Across the stern of a weeding boat, a beam carries eight steel brackets with two dragged chains each. The brackets are 62 mm wide, stand 132 mm apart, symmetrical about the beam's middle, and are held by M5 screws 34 mm apart on its aft side. Growers must be able to move them sideways to suit other row spacings. Two supports meet the beam's forward side, with M4 threads at 136 and 158 mm on both sides of the middle. The boat's deck lies 16 mm below the beam's centre line. All chains together pull aft with 25 N. If the outermost one snags, 41 N acts 488 mm from the middle and 73 mm below the centre line. It is often under muddy spray, and 200 are needed a year.

Brackets that slide sideways call for a continuous slot, and slotted profile comes with one. I take 30 × 30 mm 6063-T6 with 8 mm slots, sawn to 1,000 mm. The outer brackets end at 493 mm from the middle, so 7 mm remains beyond them. Nothing is machined for the brackets: their M5 nuts slide in the aft slot.

A snag bends the bar by 41 N × 330 mm = 13.5 N·m, from the outer support screw, and twists it by 3 N·m. Against bending, the profile has about 25,000 mm⁴, a little more than a flat bar of the same weight, 30 × 9.5 mm and laid flat. The stress is 13,500 N·mm × 15 mm / 25,000 mm⁴ = 8 MPa, which is little for 6063-T6. Against twist the flat bar would be better, with about 6,900 mm⁴, since the open slots leave the profile only some 2,400 mm⁴ in its core and corners. That is still enough: over the same 330 mm it turns by 3,000 × 330 / (26,000 × 2,400) = 0.016 rad, or 0.9°. At 30 mm high, the profile clears the deck by 1 mm.

Only four holes are drilled, 4.5 mm through from aft to front, in a jig. The support screws go in from astern, and their heads lie inside the slot on the profile's core, clear of the brackets' plates. The brackets' nuts slide up to these heads, but not past them. Anodising protects the bar in mud and leaves the slots at size, which a thick paint wouldn't.

The model, in build123d:

```python
"""Tool bar."""

import math
from build123d import *

CLEAR = {3: 3.4, 4: 4.5, 5: 5.5, 6: 6.6}
BAR = 30
BAR_L = 1000
SLOT, SLOT_LIP, SLOT_W, SLOT_DEPTH, BAR_BORE, BAR_WEB = 8.2, 2, 16.5, 10, 5, 1.3  # the core takes M6, and bears the heads of its screws
BAR_BOLT_X = (136, 158)
Y = Vector(0, 1, 0)
SIDES = (-1, 1)  # port, starboard


def cos(angle):
    return math.cos(math.radians(angle))


def seat(at, way):
    """A place on a face, with z along the way out of it."""
    return Location(Plane(origin=at, z_dir=way))


def bar_section():
    face, under, floor, web = BAR / 2, BAR / 2 - SLOT_LIP, BAR / 2 - SLOT_DEPTH, BAR_WEB * cos(45)
    half = [(face, SLOT / 2), (under, SLOT / 2), (under, SLOT_W / 2), (SLOT_W / 2 + web, SLOT_W / 2), (floor, floor - web)]
    hollow = face - SLOT_W / 2 - 2 * BAR_WEB
    with BuildSketch() as section:
        RectangleRounded(BAR, BAR, 2)
        with PolarLocations(0, 4):
            Polygon(*half, *[(u, -v) for u, v in half[::-1]], align=None, mode=Mode.SUBTRACT)
        Circle(BAR_BORE / 2, mode=Mode.SUBTRACT)
        with GridLocations(face + SLOT_W / 2, face + SLOT_W / 2, 2, 2):
            RectangleRounded(hollow, hollow, 0.7, mode=Mode.SUBTRACT)
    return section.sketch


with BuildPart() as bar:
    extrude(Plane.YZ * bar_section(), amount=BAR_L / 2, both=True)
    with Locations(*[seat((s * x, 0, 0), Y) for s in SIDES for x in BAR_BOLT_X]):
        Hole(CLEAR[4] / 2)

result = bar.part
```
